One small rod per toy, 100,000 a year, passes the tilt of a helicopter's stabiliser bar to the blade holder below it. It joins two 2.0 mm balls whose centres are 14 mm apart, each on a 1.1 mm neck that points outward from the mast and thickens toward 1.5 mm from 1.4 mm behind the ball's centre; the bar tilts up to 20° about a pin at 45° to its ball's arm, so the balls tilt up to 14° against the rod. In flight it carries about 0.2 N, reversing up to 3,300 times a minute, and it has to go onto each ball by hand with about 20 N and stay on in a knock.

With only 0.2 N to carry, snapping on is the real problem. The eye must stretch over a 2.0 mm ball and spring back, so the link is moulded in PA6.

A plain spherical socket in a closed eye would be undercut on both faces. Instead each face has two lips, and those of one face lie across those of the other. What one mould half forms is then open to it, and the eye can go oval as the ball enters. The mouth is 1.84 mm, so the ball has 0.16 mm to force past. Inside, the seat is 2.15 mm, which lets the ball turn freely.

The eyes are 3.6 mm across and 1.4 mm thick, thin enough to stay clear of the thicker stem behind the ball. The rod between them is an oval of about 1.7 x 1.3 mm. Both eyes are alike, so it fits either way up.

CAD program (FreeCAD, mm):

```python
"""Link."""

import math
import FreeCAD as App
import Part
from FreeCAD import Vector

UPPER_ROTOR_Z = 88
FLYBAR_Z = 102
LINK_L = FLYBAR_Z - UPPER_ROTOR_Z
LINK_EYE_D, LINK_T, LINK_SEAT_D = 3.6, 1.4, 2.15
LINK_MOUTH, LINK_RELIEF_D, LINK_RELIEF_W = 1.84, 2.2, 1.6  # two lips on each face of an eye


def make_relief():
    r, y = LINK_RELIEF_D / 2, LINK_RELIEF_W / 2
    x = math.sqrt(r**2 - y**2)
    a, b, c, d = Vector(x, -y, 0), Vector(x, y, 0), Vector(-x, y, 0), Vector(-x, -y, 0)
    outline = Part.Wire([
        Part.Arc(a, Vector(r, 0, 0), b).toShape(),
        Part.makeLine(b, c),
        Part.Arc(c, Vector(-r, 0, 0), d).toShape(),
        Part.makeLine(d, a),
    ])
    return Part.Face(outline).extrude(Vector(0, 0, LINK_T))


def make_link():
    """The lips of one face lie across those of the other: an eye goes oval over its ball, and has no undercut."""
    eyes = [Vector(0, 0, 0), Vector(LINK_L, 0, 0)]

    relief = make_relief()
    socket = Part.makeSphere(LINK_SEAT_D / 2).multiFuse([
        Part.makeCylinder(LINK_MOUTH / 2, 2 * LINK_T, Vector(0, 0, -LINK_T)),
        relief.translated(Vector(0, 0, -LINK_T)),
        relief.rotated(Vector(0, 0, 0), Vector(0, 0, 1), 90),
    ]).removeSplitter()

    eye = Part.makeCylinder(LINK_EYE_D / 2, LINK_T, Vector(0, 0, -LINK_T / 2))
    eye = eye.makeFillet(0.2, [e for e in eye.Edges if isinstance(e.Curve, Part.Circle)])

    ellipse = Part.Ellipse(Vector(0, LINK_T * 0.6, 0), Vector(0, 0, LINK_T * 0.45), Vector(0, 0, 0))
    rod = Part.Face(Part.Wire([ellipse.toShape()])).extrude(Vector(LINK_L, 0, 0))

    link = rod.multiFuse([eye.translated(p) for p in eyes]).removeSplitter()
    for p in eyes:
        link = link.cut(socket.translated(p))
    return link.removeSplitter()


result = make_link()
Part.show(result)
```
